An oil bath round the gears of a robot's forearm axis opens to the rear through a 160 mm bore, and a hollow shaft, 60 mm across, comes out through the middle at up to 60 rpm; this part closes the bath round that shaft. From the housing's seat face, the gears begin 12 mm inward and the shaft ends 12 mm outward. The seat lies in a recess 182 mm across and has six M4 threads on a 174 mm circle. At the bore's mouth a step, 165.6 mm across and 1.5 mm deep, takes a 2 mm O-ring but has no inner wall. A lip seal of 60 × 75 × 8 mm must run on the shaft; the oil is not under pressure, and 3,000 are needed a year.

The lid has two seals to serve: a still one at the rim and a running one at the shaft. It carries little load, so it is turned from 6061-T6.

A 3 mm spigot, 159.9 mm across, enters the bore. It centres the lid and forms the missing inner wall of the O-ring's groove. It ends 9 mm short of the gears.

The flange is 4 mm thick and 181.4 mm across. M4 screws through six 4.5 mm holes pull it down metal on metal, so the O-ring's squeeze is always a quarter. Only about 1.5 mm of metal remains outside these holes, which is enough for clamping but not for prying.

Round the shaft a boss of 86 mm rises 6 mm more. It gives the lip seal its full 8 mm seat, open to the outside, and ends 2 mm before the shaft does. Behind the seal the bore narrows to 64 mm, which stops the seal and clears the shaft by 2 mm.

CAD program (CadQuery, mm):

```python
"""Gear lid of the forearm axis, J4. z = 0 is the spigot's inner end; the housing's seat face lies at z = 3, and +z points outward, away from the gears."""

import cadquery as cq

CLEAR = {3: 3.4, 4: 4.5, 5: 5.5, 6: 6.6, 8: 9, 10: 11, 12: 13, 16: 18}
CHAMFER = 0.5

LID_SEAL_OUTSIDE, LID_SEAL_WIDTH = 75, 8
J4_LID_D = 182
J4_LID_CIRCLE = 174
J4_ROOM = 160
SPIGOT = 3  # closes the inner side of a cover's O-ring groove

spigot_r = (J4_ROOM - 0.1) / 2
flange_r = (J4_LID_D - 0.6) / 2
boss_r = 86 / 2
bore_r = 64 / 2
seal_r = LID_SEAL_OUTSIDE / 2

flange_top = SPIGOT + 4
seal_seat = SPIGOT + 2
top = seal_seat + LID_SEAL_WIDTH

# closes the oil bath
lid = (
    cq.Workplane("XZ")
    .polyline([
        # outside, with a chamfer on each edge that stands out
        (spigot_r - CHAMFER, 0),
        (spigot_r, CHAMFER),
        (spigot_r, SPIGOT),
        (flange_r - CHAMFER, SPIGOT),
        (flange_r, SPIGOT + CHAMFER),
        (flange_r, flange_top - CHAMFER),
        (flange_r - CHAMFER, flange_top),
        (boss_r, flange_top),
        (boss_r, top - CHAMFER),
        (boss_r - CHAMFER, top),
        # bore and seal seat
        (seal_r + CHAMFER, top),
        (seal_r, top - CHAMFER),
        (seal_r, seal_seat),
        (bore_r + CHAMFER, seal_seat),
        (bore_r, seal_seat - CHAMFER),
        (bore_r, CHAMFER),
        (bore_r + CHAMFER, 0),
    ])
    .close()
    .revolve(360, (0, 0, 0), (0, 1, 0))
)

# screw holes
screw_holes = (
    cq.Workplane("XY")
    .polarArray(J4_LID_CIRCLE / 2, 30, 360, 6)
    .circle(CLEAR[4] / 2)
    .extrude(top)
)

result = lid.cut(screw_holes)
```
